An inductive switch with a 3 mm range has to sense when a pump's moving arm nears the end of its stroke. The trigger for it screws into the arm. From the arm's inner face, an M6 x 1 thread runs 15 mm outward to a 16 mm well with a lock nut 5.2 mm high. The switch's face is parallel to the thread's axis and 8.1 mm from it, and at mid-stroke its centre lies 22.5 mm inward of the arm's face. It must trip after 13 mm of inward travel, adjustable by 2.5 mm either way from the outer side with the arm fitted. At the stop, a wall comes within 16 mm of the arm's inner face; outward there is 31 mm. Fumes reach it. We need 1,200 a year.

Inductive switches see ferritic steel from furthest, and stainless keeps off rust, so the trigger is 430. It is turned in one chucking.

The head is round, 14 mm in diameter and 7 long, so it passes 1.1 mm from the switch's face however far it is screwed in. To trip after 13 mm, its leading edge stands 22.5 - 13 = 9.5 mm in front of the arm. One turn of the M6 x 1 thread shifts that point by 1 mm, so the 2.5 mm either way is two and a half turns. A relief 2 mm long behind the head lets it come right up to the arm.

At 35 mm overall, the outer end still stands 2.8 mm beyond the lock nut at the innermost setting. A slot there, 1 mm wide and 1.5 deep, takes a screwdriver, which holds the setting while the nut is tightened.

The part in build123d (millimetres):

```python
"""Target. Its head passes across the switch's face. Turning it in the arm sets the trip point, 2.5 each way, and a nut locks it.
z runs outward from the head's leading face, which at the middle setting stands 9.5 inward of the arm's inner face."""

from build123d import *

TARGET_D, TARGET_HEAD, TARGET_L, TARGET_THREAD, TARGET_NECK, TARGET_RELIEF, TARGET_SLOT = 14, 7, 35, 6, 4.6, 2, (1, 1.5)
DOWN = (Align.CENTER, Align.CENTER, Align.MAX)


def turned(*points):
    """A body of revolution about z, from (diameter, z) corners."""
    with BuildPart() as body:
        with BuildSketch(Plane.XZ):
            Polygon(*[(d / 2, z) for d, z in points], align=None)
        revolve(axis=Axis.Z)
    return body.part


start = TARGET_HEAD + TARGET_RELIEF
with BuildPart() as target:
    add(turned((0, 0), (TARGET_D, 0), (TARGET_D, TARGET_HEAD), (TARGET_NECK, TARGET_HEAD), (TARGET_NECK, start), (TARGET_THREAD, start),
               (TARGET_THREAD, TARGET_L - 0.7), (TARGET_NECK, TARGET_L), (0, TARGET_L)))
    with Locations((0, 0, TARGET_L)):
        Box(TARGET_D, *TARGET_SLOT, align=DOWN, mode=Mode.SUBTRACT)

result = target.part
```
